- Two of these hold a 300 mm rotary table still while cutting, by pulling its rim down.
- Heights count from a flat pad on the body, 49 mm wide; radii from the table's axis.
- The rim has a groove from 19 to 27 mm high, cut in to radius 143 mm. Its lower flank takes the force. Below it the rim carries an engraved scale that must not be touched.
- An M12 screw stands in the pad at radius 165 mm and pulls with 3 kN. Its 19 mm head presses on an 18 mm shim ring, 1 mm thick, and the ring's underside must lie at 23 mm.
- A lever in the head sweeps round 29 mm above the pad.
- From radius 181.9 mm outward the pad is 1.5 mm lower.
- An O-ring, 12 × 2 mm, round the screw lifts the block when slack.
- Chips and coolant. 1,200 a year.

The block is a short beam with the screw near its middle. The toe bears at radius 147 mm and the heel at 184 mm, so the toe gets 3 kN × 19 / 37 = 1.5 kN.

The toe is 6 mm thick, in an 8 mm groove, and reaches in to radius 144 mm. At its root the stress is 1,500 × 4 / (48 × 6² / 6) = 21 MPa.

The heel drops 1.5 mm into the pad's step. This stops the block turning with the screw, and stops it sliding inward after 0.1 mm. The face below the toe is cut back to radius 151 mm, 1 mm clear of the scale.

Between heel and toe the underside is relieved to 1.6 mm. The block therefore bears only at its ends, and the O-ring is squeezed 20% and can lift it.

The top is at 25 mm, 4 mm under the lever. A seat 19.5 mm wide and 2 mm deep takes the shim ring and lets in the 19 mm head. The block is milled from C45 bar and chrome plated.

CAD program (OpenSCAD, mm):

```openscad
// Clamp block. The screw's hole is at the origin, on the pad; the table lies toward -x.

$fn = 96;

CLEARANCE = 12.5;  // M12
EDGE = 0.5;
GROOVE_Z = 19;
CLAMP_R = 165;
PAD_R = 186;
BLOCK_W = 48;
BLOCK_H = 25;
CHEEK_R = 151;
TOE_R = 144;
HEEL_R = 182;
HEEL_DROP = 1.5;
BLOCK_LIFT = 1.6;
SHIM_SEAT_D = 19.5;
SHIM_SEAT_Z = 23;

eps = 0.01;

// The block's section, turned about the table's axis
module ring() {
    translate([-CLAMP_R, 0, 0])
        rotate_extrude($fn = 720)
            polygon([
                [CHEEK_R, -HEEL_DROP],
                [PAD_R, -HEEL_DROP],
                [PAD_R, BLOCK_H - EDGE],
                [PAD_R - EDGE, BLOCK_H],
                [TOE_R + EDGE, BLOCK_H],
                [TOE_R, BLOCK_H - EDGE],
                [TOE_R, GROOVE_Z],
                [CHEEK_R, GROOVE_Z]
            ]);
}

// The block's width, with its top edges chamfered
module slab() {
    w = BLOCK_W / 2;
    rotate([90, 0, 90])
        linear_extrude(CLAMP_R, center = true)
            polygon([
                [-w, -HEEL_DROP - eps],
                [w, -HEEL_DROP - eps],
                [w, BLOCK_H - EDGE],
                [w - EDGE - eps, BLOCK_H + eps],
                [-w + EDGE + eps, BLOCK_H + eps],
                [-w, BLOCK_H - EDGE]
            ]);
}

difference() {
    intersection() {
        ring();
        slab();
    }

    // relieved, so that it bears on heel and toe only
    translate([HEEL_R - 2 * CLAMP_R, -BLOCK_W / 2 - eps, BLOCK_LIFT - BLOCK_H])
        cube([CLAMP_R, BLOCK_W + 2 * eps, BLOCK_H]);

    translate([0, 0, -HEEL_DROP - eps])
        cylinder(d = CLEARANCE, h = BLOCK_H + HEEL_DROP + 2 * eps);

    translate([0, 0, SHIM_SEAT_Z])
        cylinder(d = SHIM_SEAT_D, h = BLOCK_H);
}
```
